- Connects a robot joint's turning bearing ring to the link it drives, and holds a cable tube in the middle.
- Datum: joint axis; z = 0 on the bearing's face, link below.
- Bearing ring: 20 mm bore, six M4 threads on a 29 mm circle. A gear part fills its bore from z = 10 upward.
- Link: 8 mm thick, with a 20 mm bore and matching holes. Screws come up from under it.
- A fixed stop pin stands 7 mm out of the bearing's face, and the link must clear it. The link's 10 mm buffer sleeve sits 28.5 mm from the axis.
- Tube: 15.96 mm outside, 14 mm inside, glued, turning with the hub.
- Torque: 39 N m peak.
- 400 a year.

The stop pin sets the gap: at 7 mm tall it needs the link at least that far down, so the flange is 8 mm thick. Its 42 mm diameter stays 2.5 mm inside the buffer sleeve.

Pilots of 19.98 mm on both sides centre the link on the bearing. The upper one is 8 mm long and ends 2 mm short of the gear part; the lower one enters the link by 4 mm.

Torque passes by friction. On a 14.5 mm radius, 39 N m is 2.7 kN. Six M4 screws at about 4 kN each and a friction of 0.15 hold 3.6 kN.

The tube goes 12 mm deep into a 16.1 mm bore, on to a shoulder with a 14 mm hole, so wires meet no step. The hub is turned from aluminium bar, drilled in a jig and anodised.

The model, in build123d:

```python
"""Output hub. Centres the driven link on the bearing, and carries the cable tube."""

import math
from build123d import *

def ring(diameter, count, start=0):
    turns = [math.radians(start + 360 * k / count) for k in range(count)]
    return [(diameter / 2 * math.cos(t), diameter / 2 * math.sin(t)) for t in turns]


CLEAR = {3: 3.4, 4: 4.5, 5: 5.5, 6: 6.6, 8: 9, 12: 13.5}
LEAD_IN = 0.5
HUB_H = 8
HUB_PILOT = 20
TUBE_D = 16
HUB_SCREWS = ring(29, 6)
HUB_BORE = 14
WAYS = {"+x": (1, 0, 0), "-x": (-1, 0, 0), "+y": (0, 1, 0), "-y": (0, -1, 0), "+z": (0, 0, 1), "-z": (0, 0, -1)}
CUT = Mode.SUBTRACT
HANGING = (Align.CENTER, Align.CENTER, Align.MAX)


def frame(origin, z, x=None):
    """A place whose z and x axes point the named ways."""
    return Plane(origin=origin, z_dir=WAYS[z], x_dir=WAYS[x or ("+y" if z[1] == "x" else "+x")]).location


def spots(way, level, points):
    """Places for holes and screws on the face at that level which looks that way; a point gives the other two coordinates."""
    k = "xyz".index(way[1])
    return [frame((*p[:k], level, *p[k:]), way) for p in points]


def bore(places, d, depth, mode=CUT):
    with Locations(*places):
        Cylinder(d / 2, depth, align=HANGING, mode=mode)


def turned(points, mode=Mode.ADD):
    """Revolves an outline of (radius, z) points about z."""
    revolve(Face(Wire.make_polygon([(r, 0, z) for r, z in points])), Axis.Z, mode=mode)


pilot, c = HUB_PILOT / 2 - 0.01, LEAD_IN
with BuildPart() as hub:
    turned([(HUB_BORE / 2 + c, -HUB_H - 4), (pilot - c, -HUB_H - 4), (pilot, -HUB_H - 4 + c), (pilot, -HUB_H), (21, -HUB_H), (21, 0), (pilot, 0), (pilot, 8 - c),
            (pilot - c, 8), (TUBE_D / 2 + 0.05, 8), (TUBE_D / 2 + 0.05, -4), (HUB_BORE / 2, -4), (HUB_BORE / 2, -HUB_H - 4 + c)])
    bore(spots("+z", 0, HUB_SCREWS), CLEAR[4], HUB_H)

result = hub.part
```
